Toothed belts run along a roller bed, under the deck and beside an open slot that a hand can reach into. Close them off from the slot and from below, from the bed's left end to x = −850 mm, where the next guard begins. x counts from the bed's middle, heights from the shafts' axis.

- Posts at x = −2,000 and −850 each offer two M6 threads, 34 mm apart, at axis height. Their faces are your mounting plane. At −850 only the left thread is yours.
- The belts' pulleys are 110 mm in diameter and lie 100 to 192 mm behind that plane. Rollers 170 mm in diameter turn on the same shafts, from 197 mm behind it.
- Shafts 35 mm thick cross at x = −2,500 and −1,500. Each can slide 22 mm toward the middle and 4 mm outward.
- The deck's underside is 61 mm up. The bed's end plate stands at x = −2,587.

It must survive a leaning hand. Forty a year.

One L-shaped sheet closes both ways in, but for its shaft notches: an upright wall against the slot and a floor under the belts. It is 1.9 mm DC01, laser-cut and bent once. The fold stiffens it along its 1,718 mm, so three screws are enough.

- **Wall:** 120 mm high, from 62 mm below the axis to 58 mm above, which leaves 3 mm under the deck.
- **Floor:** 194 mm deep, just past the farther pulleys and about 5 mm below their flanges. It stops 3 mm short of the rollers.
- **Shaft notches:** open at the top, so the guard can be in place before the shafts are lowered in. Each is 68 mm wide and centred on the shaft's slide, which leaves 3.5 mm at both ends of its travel. The opening beside and above the shaft admits more than a finger: above the shaft it is 68 mm wide and 40 mm high, and a narrow hand can reach the pulleys through it. So each notch needs a cover once the shaft is set, and has two 6.6 mm holes to hold it, at axis height and 54 mm to either side of the notch's middle, for M6 screws and nuts. The cover is a piece of its own, asked of the bed's designer; the belts mustn't run without it. It lies on the wall's slot side, and comes off before the shaft is slid for a new belt. It is 1.9 mm sheet, 140 mm wide, and reaches from 30 mm below the axis to 58 mm above. A slot 42 mm wide, open at the bottom and 9 mm left of the cover's middle, drops over the shaft and ends 21 mm above the axis. Screw slots of 6.6 × 15 mm let the cover be centred on the tightened shaft, with 3.5 mm beside, above and below it. The widest gap left, in a lower corner, would pass a 10 mm rod, but no finger gets through it as far as the pulleys, 100 mm behind.

The guard stops 1 mm short of x = −850, which keeps it off its neighbour, and 18 mm short of the end plate.

The model, in CadQuery:

```python
"""Left guard.

y = 0 is the mounting plane, with the belts toward -Y; z = 0 is the guard's underside, 62 mm below the shafts' axis.
ROLLER_Z and GUARD_Z count from the shop floor.
"""

import math
import cadquery as cq

THIN = 1.9
SHEET = 3.04
PLATE = 6.35
BEND_R = {THIN: 2, SHEET: 4, PLATE: 8}
CLEAR = {6: 6.6, 8: 9, 10: 11, 12: 13.5, 14: 15.5, 16: 18, 20: 22}
CROSS_X = (-2000, -850, 850, 2000)
COVER_SEAM = 850
COVER_GAP = 2
COVER_POST_HOLES = 34
ROLLER_X = [1000 * (k - 2.5) for k in range(6)]
ROLLER_Z = 745
SLACK, TAKE_UP = 22, 4  # a shaft slides toward the bed's middle to take its belt over the flanges, and is jacked outward to tighten it
GUARD, GUARD_Z, GUARD_END, GUARD_NOTCH = (194, 120), 683, 2570, 42  # beside and under the belts
NOTCH_HOLES = 108  # the span of the screws that hold a cover over each notch


def pair(span, middle=0):
    return middle - span / 2, middle + span / 2


def slide_middle(shaft):
    """The middle of the way that a roller shaft can slide."""
    return shaft - math.copysign(SLACK - TAKE_UP, shaft) / 2


GUARD_SCREW_X = [hole for x in CROSS_X for hole in pair(COVER_POST_HOLES, x)]
start = -GUARD_END
end = -COVER_SEAM
outer_r = BEND_R[THIN] + THIN

guard = (
    cq.Workplane("YZ", origin=(start + COVER_GAP / 2, 0, 0))
    .moveTo(-GUARD[0], 0)
    .lineTo(-outer_r, 0)
    .tangentArcPoint((0, outer_r), relative=False)
    .lineTo(0, GUARD[1])
    .lineTo(-THIN, GUARD[1])
    .lineTo(-THIN, outer_r)
    .tangentArcPoint((-outer_r, THIN), relative=False)
    .lineTo(-GUARD[0], THIN)
    .close()
    .extrude(end - start - COVER_GAP)
)

shaft_plane = cq.Plane.named("XZ", origin=(0, 0, ROLLER_Z - GUARD_Z))
notch_x = [slide_middle(x) for x in ROLLER_X if start < x < end]

notches = (
    cq.Workplane(shaft_plane)
    .pushPoints([(x, (GUARD[1] - GUARD_NOTCH) / 2) for x in notch_x])
    .rect(GUARD_NOTCH + SLACK + TAKE_UP, GUARD[1])
    .extrude(THIN)
    .edges("|Y")
    .fillet(GUARD_NOTCH / 2)
)

hole_x = [hole for x in notch_x for hole in pair(NOTCH_HOLES, x)]  # for the notches' covers
hole_x += [x for x in GUARD_SCREW_X if start < x < end]
holes = (
    cq.Workplane(shaft_plane)
    .pushPoints([(x, 0) for x in hole_x])
    .circle(CLEAR[6] / 2)
    .extrude(THIN)
)

result = guard.cut(notches).cut(holes)
```
